An adapter card with a 200 g drive needs a part that closes the computer's slot opening and holds the card's end. We need 30,000 a year.

Datum (mm): X down from the chassis ledge, Y into the case from this part's outer face, Z along the row of slots from its lower edge.

- Chassis: face 18.42 wide, slots 20.32 apart. The ledge lies outside, its screw at Y -5.08, Z 0. A slit takes a tip 10.2 wide, centred on Z 9.21, X 112.75 to 120, at most 0.94 thick.
- Card: 1.57 thick, underside at Z 1.1, front edge at Y 1.9, with 3.2 holes at X 40 and 96.5, Y 8.1.
- A lamp on the card at X 52.1, just above its surface, must show outside.

Plugging the drive pushes the card outward with 59 N at X 39, Z 6.2. The drive's warm air should partly leave here. Indoor use.

One piece of 0.85 mm DC01 steel does it all, and 30,000 a year pays for a progressive die. Nickel plating protects it and brings it to about 0.86 mm, inside the slit's 0.94.

Two ears, 7.9 mm wide, bend inward under the card's holes. The sheet alone would hold 1.7 turns of M3, so drawn collars deepen the threads to 1.65 mm, or 3.3 turns. Reliefs 1 mm wide beside each ear keep the bends from tearing the face.

The tab folds outward onto the ledge, with a 4.42 mm notch for the chassis screw. A flange 2.8 mm deep along the upper edge makes the strip about four times as stiff.

Air leaves by 78 holes of 2 mm and three of 3.8 mm; one at X 52.1 in the lowest row shows the lamp.

Weak spot: 59 N acts almost in line with one ear, 5.5 mm above its mid-plane, giving up to 340 MPa, past yield. The card must be steadied.

The part in CadQuery (millimetres):

```python
"""Bracket."""

import cadquery as cq

SCREWS_X = (-64.9, -8.4)
SCREW_Y = 6.2
SHEET_T, BEND_R, CORNER_R = 0.85, 0.45, 0.45  # plated, it is the standard's 0.86
GRAIN_R = 0.8  # the bends of tab and tip lie along the strip's grain
BEND_OUT = SHEET_T + BEND_R
BRACKET_L, BRACKET_W = 120, 18.42
BRACKET_X, BRACKET_Y, SEAT_Z = -104.9, -1.9, 1.1  # its place by the board; the board lies at SEAT_Z
TAB_L, TAB_W, TAB_DROP, TAB_R = 11.43, 19.05, 3.17, 1.9
TAB_TOP = TAB_W - TAB_DROP
TAB_STEP_X, RAMP_X = 2.5, 4.3
NOTCH_Y, NOTCH_W, NOTCH_R = 5.08, 4.42, 2.2  # for the chassis screw, which stands at z = 0
TAB_SLOT_Z, TAB_SLOT_W, TAB_SLOT_DEPTH = 6, 3.05, 3.6
TIP_X, TIP_W, TIP_R, TIP_BEND_X, TIP_ANGLE = 112.75, 10.2, 1.9, 115, 5
FLANGE_X, FLANGE_Z, FLANGE_DEPTH, FLANGE_R, FLANGE_RELIEF = (6.4, 100.4), 18.8, 2.8, 1, 1.8
EAR_W, EAR_L, EAR_R, EAR_SHIFT = 7.9, 11.8, 2, 0.3
RELIEF_W, RELIEF_PAST = 1, 0.5
THREAD_D, COLLAR_H = 3, 0.8  # the thread is cold formed in a bore of 2.75
VENT_D, VENT_PITCH, VENT_X, VENT_Z, PORT_ROOM = 2, 3, 40.1, 9.6, 4
PORT_D, PORTS_X, TIP_HOLE_X = 3.8, (62.2, 77.2), 110
FIVE, FOUR = (-2, -1, 0, 1, 2), (-1.5, -0.5, 0.5, 1.5)  # rows of the staggered columns
VENT_COLUMNS = [
    *[(VENT_X + VENT_PITCH * n, rows) for n, rows in enumerate([FIVE, FOUR] * 3)],
    *[(x - PORT_ROOM, (-2, 2)) for x in PORTS_X], *[(x, (-1.5, 1.5)) for x in PORTS_X],
    (PORTS_X[0] + PORT_ROOM, FIVE), (sum(PORTS_X) / 2, FOUR),
    *[(PORTS_X[1] + PORT_ROOM + VENT_PITCH * n, rows) for n, rows in enumerate([FIVE, FOUR] * 2 + [FIVE[1:], FOUR] * 2)]]
VENTS = [(x, VENT_Z + VENT_PITCH * row) for x, rows in VENT_COLUMNS for row in rows]
PORTS = [*[(x, VENT_Z) for x in PORTS_X], (TIP_HOLE_X, BRACKET_W / 2)]
EAR_HOLES_X, EAR_HOLE_Y = [x - BRACKET_X for x in SCREWS_X], SCREW_Y - BRACKET_Y
EARS = [x + EAR_SHIFT for x in EAR_HOLES_X]
EAR_ROOT_Z, FLANGE_ROOT_Z = SEAT_Z + BEND_R, FLANGE_Z - BEND_OUT
TIP_STEP = (BRACKET_W - TIP_W) / 2


def relief(x, root, mouth, side):
    """Corners of the notch beside a bend that ends at x."""
    floor = root + (RELIEF_PAST if root > mouth else -RELIEF_PAST)
    return [(x, root), (x, floor, CORNER_R), (x + side, floor, CORNER_R), (x + side, mouth, CORNER_R)]


LOWER_EDGE = [
    (GRAIN_R, -TAB_DROP), (TAB_STEP_X, -TAB_DROP, CORNER_R), (TAB_STEP_X + TAB_DROP, 0, CORNER_R),
    *[p for x in EARS for p in relief(x - EAR_W / 2, EAR_ROOT_Z, 0, -RELIEF_W)[::-1] + relief(x + EAR_W / 2, EAR_ROOT_Z, 0, RELIEF_W)],
    (TIP_X - TIP_STEP, 0, CORNER_R), (TIP_X, TIP_STEP, CORNER_R), (TIP_BEND_X, TIP_STEP)]
UPPER_EDGE = [
    (GRAIN_R, TAB_TOP), (RAMP_X, TAB_TOP, CORNER_R), (FLANGE_X[0], FLANGE_ROOT_Z),
    *relief(FLANGE_X[1], FLANGE_ROOT_Z, BRACKET_W, FLANGE_RELIEF),
    (TIP_X - TIP_STEP, BRACKET_W, CORNER_R), (TIP_X, BRACKET_W - TIP_STEP, CORNER_R), (TIP_BEND_X, BRACKET_W - TIP_STEP)]
TAB_EDGE = [
    (GRAIN_R, TAB_TOP), (TAB_L, TAB_TOP, TAB_R),
    (TAB_L, TAB_SLOT_Z + TAB_SLOT_W / 2, CORNER_R), (TAB_L - TAB_SLOT_DEPTH, TAB_SLOT_Z + TAB_SLOT_W / 2, CORNER_R),
    (TAB_L - TAB_SLOT_DEPTH, TAB_SLOT_Z - TAB_SLOT_W / 2, CORNER_R), (TAB_L, TAB_SLOT_Z - TAB_SLOT_W / 2, CORNER_R),
    (TAB_L, -TAB_DROP, TAB_R), (NOTCH_Y + NOTCH_W / 2, -TAB_DROP, TAB_R),
    (NOTCH_Y + NOTCH_W / 2, NOTCH_W / 2, NOTCH_R), (NOTCH_Y - NOTCH_W / 2, NOTCH_W / 2, NOTCH_R),
    (NOTCH_Y - NOTCH_W / 2, -TAB_DROP, FLANGE_R), (GRAIN_R, -TAB_DROP)]


def rounded(corners):
    """A sketch through corners (x, y) or (x, y, radius)."""
    sketch = cq.Sketch().polygon([c[:2] for c in corners + corners[:1]])
    for x, y, radius in (c for c in corners if len(c) == 3):
        sketch.reset().vertices(cq.selectors.NearestToPointSelector((x, y, 0))).fillet(radius)
    return sketch.reset()


def leaf(width, length, radius):
    """Corners of a leaf that stands on the origin and has its two far corners rounded."""
    return [(-width / 2, 0), (-width / 2, length, radius), (width / 2, length, radius), (width / 2, 0)]


def fold(root, outward, inside, angle, radius, width, corners):
    """A bend and the leaf beyond it; root is the middle of its start on the sheet's inside face."""
    x_dir = cq.Vector(outward).cross(cq.Vector(inside))
    start = cq.Plane(origin=root, xDir=x_dir, normal=inside)
    axis = [start.toWorldCoords((x, 0, radius)) for x in (0, 1)]
    flap = (
        cq.Workplane(start)
        .placeSketch(rounded(corners))
        .extrude(-SHEET_T)
        .rotate(axis[0], axis[1], angle)
    )
    bend = (
        cq.Workplane(cq.Plane(origin=root, xDir=x_dir, normal=start.yDir * -1))
        .moveTo(0, -SHEET_T / 2)
        .rect(width, SHEET_T)
        .revolve(angle, (0, radius, 0), (1, radius, 0))
    )
    return bend.union(flap)


bracket = (
    cq.Workplane("XZ")
    .placeSketch(rounded(LOWER_EDGE + UPPER_EDGE[::-1]))
    .extrude(-SHEET_T)
    .pushPoints(VENTS)
    .circle(VENT_D / 2)
    .cutBlind(-SHEET_T)
    .pushPoints(PORTS)
    .circle(PORT_D / 2)
    .cutBlind(-SHEET_T)
)

tab_z = TAB_TOP - TAB_W / 2
bracket = bracket.union(
    fold((GRAIN_R, 0, tab_z), (-1, 0, 0), (0, -1, 0), 90, GRAIN_R, TAB_W, [(z - tab_z, y - GRAIN_R, *r) for y, z, *r in TAB_EDGE]))
bracket = bracket.union(
    fold((TIP_BEND_X, 0, BRACKET_W / 2), (1, 0, 0), (0, -1, 0), TIP_ANGLE, GRAIN_R, TIP_W, leaf(TIP_W, BRACKET_L - TIP_BEND_X, TIP_R)))
flange_l = FLANGE_X[1] - FLANGE_X[0]
bracket = bracket.union(
    fold((sum(FLANGE_X) / 2, SHEET_T, FLANGE_ROOT_Z), (0, 0, 1), (0, 1, 0), 90, BEND_R, flange_l, leaf(flange_l, FLANGE_DEPTH - BEND_OUT, FLANGE_R)))
for x in EARS:
    bracket = bracket.union(
        fold((x, SHEET_T, EAR_ROOT_Z), (0, 0, -1), (0, 1, 0), 90, BEND_R, EAR_W, leaf(EAR_W, EAR_L - BEND_OUT, EAR_R)))

# drawn collars, tapped M3
ear_holes = cq.Workplane("XY", origin=(0, 0, SEAT_Z)).pushPoints([(x, EAR_HOLE_Y) for x in EAR_HOLES_X])
collars = ear_holes.circle((THREAD_D + SHEET_T) / 2).extrude(-(SHEET_T + COLLAR_H))
threads = (
    cq.Workplane("XY", origin=(0, 0, SEAT_Z))
    .pushPoints([(x, EAR_HOLE_Y) for x in EAR_HOLES_X])
    .circle(THREAD_D / 2)
    .extrude(-(SHEET_T + COLLAR_H))
)
result = bracket.union(collars).cut(threads)
```
